Your piece is the moving rear part of a right wing, between fixed faces at 296 and 692 from the centreline.

Distances run aft from the wing's nose, heights from its flat underside. The hinge line is at 151 aft, 13 up. The wing's top is 13 high at 164, 7.6 at 184 and 1.5 at the trailing edge, 205. The fixed part ends at 147.2. The surface swings 70° up, as a spoiler, and 20° down, and the gap before it should stay under 1 mm throughout.

Four hinge points sit at 335, 441, 547 and 653 out, with Ø4 knuckles and Ø3 shanks that reach 15 from the pin. A 2 mm control horn enters the underside at 322.5 out, with a tab from 6 to 34 behind the hinge line, 5 deep.

Air load is up to 8 N, or 0.21 N m about the hinge. Light weight matters. Two a year.

A gap that stays the same at every angle needs a nose that is round about the hinge line. Its radius is 3, which leaves 0.8 to the fixed face. Below it the front face slopes back at 30°, more than the 20° of down travel, so the lower edge never touches.

The piece is routed from rigid foam on both sides, then drilled and painted. It is 393 long, with 1.5 free at each end.

The knuckles lie in notches 6 wide, cut 3.5 below the hinge line. The shank holes are 3.1 and 16 deep, and slope down at 25°. A level hole would break out of the top, because the surface has dropped below 13 at that depth.

A slot 2.1 wide and 5 deep in the underside takes the horn's tab, bonded along its length.

CAD program (build123d, mm):

```python
"""Right aileron."""

from functools import cache
from build123d import *

PLY = 3
THIN_STRIP = 2
GLUE = 0.1
CHORD = 205
UPPER = [(0, 8.3), (2.6, 12.9), (10, 18.6), (20, 22.6), (41, 26.6), (61, 27.6), (82, 26.9), (102, 24.9), (123, 21.8), (143, 17.8), (164, 13), (184, 7.6), (CHORD, 1.5)]
LOWER = [UPPER[0], (2, 3.6), (5.5, 0.8), (10, 0)]
STUB = 78
PANEL_JOINT = 296
TIP_JOINT = 692
PANEL_ROOT = STUB + PLY
RIB = 3
PANELS = {"inner": (PANEL_ROOT, PANEL_JOINT), "outer": (PANEL_JOINT, TIP_JOINT)}
SERVO_BAY = (PANEL_JOINT + RIB, 374)
AILERON_AXIS, AILERON_END_GAP = (151, 13), 1.5  # hinged at the top
AILERON_NOSE = 3
AILERON_BEVEL = 30
AILERON_HINGES = [sum(PANELS["outer"]) / 2 + (k - 1.5) * 106 for k in range(4)]
HINGE_NOTCH, HINGE_DROOP = (6, 4, 3.5), 25  # the knuckles lie in notches: width, end behind the hinge line, floor under it; the shanks slope down
ARM_PLANE = 4
HINGE_D = 3
HINGE_DEPTH = 16
HORN_TAB = (6, 34, 5)


def peg(d, start, way, length, mode=Mode.ADD):
    add(Solid.make_cylinder(d / 2, length, Plane(start, z_dir=way)), mode=mode)


def bore(d, start, way, length):
    peg(d, start, way, length, Mode.SUBTRACT)


def drill(d, start, way, length):
    """A blind hole that ends in the drill's point."""
    bore(d, start, way, length)
    add(Solid.make_cone(d / 2, 0, 0.3 * d, Plane(Vector(start) + Vector(way) * length, z_dir=way)), mode=Mode.SUBTRACT)


def surfaces(nose=0, tail=0, thickness=1):
    """The wing's upper surface and its chin, both from the nose. Shortened and thinned, they round the tip."""
    middle = lambda u: UPPER[0][1] + (UPPER[-1][1] / 2 - UPPER[0][1]) * u / CHORD
    fit = lambda u, w: Vector(nose + u * (CHORD - nose - tail) / CHORD, middle(u) + (w - middle(u)) * thickness)
    upper, lower, heel = [fit(*p) for p in UPPER], [fit(*p) for p in LOWER], fit(CHORD, 0)
    return (Edge.make_spline(upper, [Vector(0, 1), (upper[-1] - upper[-2]).normalized()], scale=False),
            Edge.make_spline(lower, [Vector(0, -1), (heel - lower[-1]).normalized()], scale=False), heel)


def airfoil(*rounding):
    upper, chin, heel = surfaces(*rounding)
    return Face(Wire([chin, Edge.make_line(chin @ 1, heel), Edge.make_line(heel, upper @ 1), upper]))


HINGE_SHANK = Vector(0, 1, 0).rotate(Axis.X, -HINGE_DROOP)
SERVO_BAY_X = sum(SERVO_BAY) / 2
SERVO_TOP_X = -10  # the servo's top, from the middle of its hatch
AILERON_HORN_X = SERVO_BAY_X + SERVO_TOP_X - ARM_PLANE


@cache
def make_left_aileron():
    """About its hinge line. Its round nose keeps the gap narrow at every angle, and the bevel under it lets it go down."""
    (u, w), (notch, notch_end, notch_floor) = AILERON_AXIS, HINGE_NOTCH
    chin = Vector(-AILERON_NOSE, 0).rotate(Axis.Z, AILERON_BEVEL)
    foot = chin + Vector(0, -2 * w).rotate(Axis.Z, AILERON_BEVEL)
    with BuildPart() as part:
        with BuildSketch(Plane.YZ.offset(PANEL_JOINT + AILERON_END_GAP)):
            Circle(AILERON_NOSE)
            Polygon((0, 0), chin, foot, (CHORD, foot.Y), (CHORD, w), (0, w), align=None)
            with Locations((-u, -w)):
                add(airfoil(), mode=Mode.INTERSECT)
        extrude(amount=TIP_JOINT - PANEL_JOINT - 2 * AILERON_END_GAP)
        with BuildSketch(Plane.XY.offset(-notch_floor)), Locations(*[(x, notch_end - notch) for x in AILERON_HINGES]):
            SlotOverall(2 * notch, notch, 90)
        extrude(amount=w, mode=Mode.SUBTRACT)
        for x in AILERON_HINGES:
            drill(HINGE_D + GLUE, (x, 0, 0), HINGE_SHANK, HINGE_DEPTH)
        with BuildSketch(Plane.XY.offset(-w)), Locations((AILERON_HORN_X, sum(HORN_TAB[:2]) / 2)):
            SlotCenterToCenter(HORN_TAB[1] - HORN_TAB[0], THIN_STRIP + GLUE, 90)
        extrude(amount=HORN_TAB[2], mode=Mode.SUBTRACT)
    return part.part


piece = make_left_aileron()

with BuildPart() as part:
    mirror(piece, Plane.YZ)

result = part.part
```
